A small gripper carries its type name on one long side, in a recess milled into blackened steel. The recess is 24.6 mm long, 9.6 mm wide and 0.4 mm deep, with full-round ends.

The name plate that goes into it has to:

- drop in by hand without catching on the recess's edge;
- stay below the housing's surface, because this side may be bolted flat against a machine;
- stay legible and in place when wiped with an oily cloth;
- have no corner that a fingernail or a cloth can lift.

It carries no load. 2,000 are needed each year.

Oil and wiping rule out paper, so the label is PET film with an adhesive back, which bonds to the flat floor of the recess without any holes.

It is 24 × 9 mm, which leaves 0.3 mm all round for placing by hand. The ends are full half-rounds like those of the recess, so there is no corner to lift. At 0.3 mm thick it lies 0.1 mm below the housing's surface, and a machine plate bolted to this side does not touch it.

The outline is one closed curve in thin film. A steel-rule die cuts it in a single stroke, and such a die is cheap enough for 2,000 a year.

The part in build123d (millimetres):

```python
"""Label."""

from build123d import *

LABEL_L = 24
LABEL_W = 9
LABEL_T = 0.3

with BuildPart() as label:
    with BuildSketch():
        SlotOverall(LABEL_L, LABEL_W)
    extrude(amount=LABEL_T)

result = label.part
```
